The centre panel of a model-sized wing is moulded foam with hollow pockets, open below. Each half needs a lower skin that closes them flush. Two per aircraft, 800 a year; left and right should be the same piece.

Datum: x aft from the leading edge, y outwards from the middle.

- Recess: x 24.75 to 182.25, y 24 to 307, 3 mm deep, flat.
- Pockets in each half: three bays, y 28 to 117, 121 to 210 and 214 to 303. A spar bed from x 69 to 87 parts each bay into a front and a rear pocket; the pockets end at x 29 and 178. The last rear pocket loses its outer rear corner, from x 133 and y 281, to solid foam round the boss.
- A boss Ø10, flush with the underside, comes through at x 146, y 296.

Air load is small, about 280 Pa. But the wing may lie in the sun and warm by 30 °C, and it must keep its shape. Water must not stay inside.

Warming sealed air by 30 °C raises its pressure by about a tenth, or 10 kPa. That is some 35 times the air load, and it would bulge the section. So every pocket gets its own hole: six of Ø10, in the middle of each bay at x 45 and 157.5, one ahead of the spar and one behind. They lie in the underside, so they are the drains too, and that sets their size. Ø3 would do for the air, but surface tension (0.072 N/m) across Ø3 holds back up to 4 × 0.072 / 0.003 = 96 Pa, or 10 mm of water: the skin's own 3 mm and 7 mm in the pocket. Across Ø10 it holds back at most 4 × 0.072 / 0.010 = 29 Pa, or 2.9 mm. That is less than the 3 mm of water that fills the hole itself, so the water runs out.

The skin is 3 mm foam sheet, which fills the recess flush and bonds to the panel like with like. It is 157.3 × 282.8, with 0.1 left all round, and rests on the 4 mm webs between the bays and on the spar bed. A Ø10.3 hole clears the boss.

All edges and holes go straight through, so a steel-rule die cuts the piece in one stroke. The same piece turned over fits the other half, and one die serves all 800.

The model, in FreeCAD:

```python
"""Centre skin. x runs aft from the aircraft's nose, so the wing's leading edge lies at 294; y runs outwards from the middle, z up from the underside."""

import FreeCAD as App
import Part
from FreeCAD import Vector

PLAY = 0.3  # of the hole round the boss, on its diameter
PLY = 3  # the plywood rib on the panel's outer end
WING_LE = 294
WING_TE = 519
JOINT_Y = 310
SKIN = 3
RECESS = (0.11, 0.81)
WEB = 4
CENTRE_HALF = 24
CENTRE_BAYS = (CENTRE_HALF + WEB, JOINT_Y - PLY - WEB, 3)
SKIN_VENT_D, SKIN_VENTS = 10, (0.2, 0.7)  # each pocket breathes and drains through the lower skin, at these parts of the chord; water hangs in a small hole
KEY_X = 440
KEY_PLATE, KEY_BOSS = (18, 22), 10
KEY_SCREW_Y = JOINT_Y - PLY - KEY_PLATE[1] / 2


def chord_at(part):
    return WING_LE + (WING_TE - WING_LE) * part


def bays(start, end, count):
    pitch = (end - start + WEB) / count
    return [(start + k * pitch, start + (k + 1) * pitch - WEB) for k in range(count)]


def skin_vents(spans):
    """A hole under the pocket ahead of the spar and one under the pocket behind it, in the middle of each bay."""
    return [Part.makeCylinder(SKIN_VENT_D / 2, SKIN, Vector(chord_at(part), sum(span) / 2, 0))
            for span in spans for part in SKIN_VENTS]


shy = 0.1
x0, x1 = chord_at(RECESS[0]) + shy, chord_at(RECESS[1]) - shy
y0, y1 = CENTRE_HALF + shy, JOINT_Y - PLY - shy

skin = Part.makeBox(x1 - x0, y1 - y0, SKIN, Vector(x0, y0, 0))
skin = skin.cut(Part.makeCylinder((KEY_BOSS + PLAY) / 2, SKIN, Vector(KEY_X, KEY_SCREW_Y, 0)))
for vent in skin_vents(bays(*CENTRE_BAYS)):
    skin = skin.cut(vent)

result = skin
Part.show(result)
```
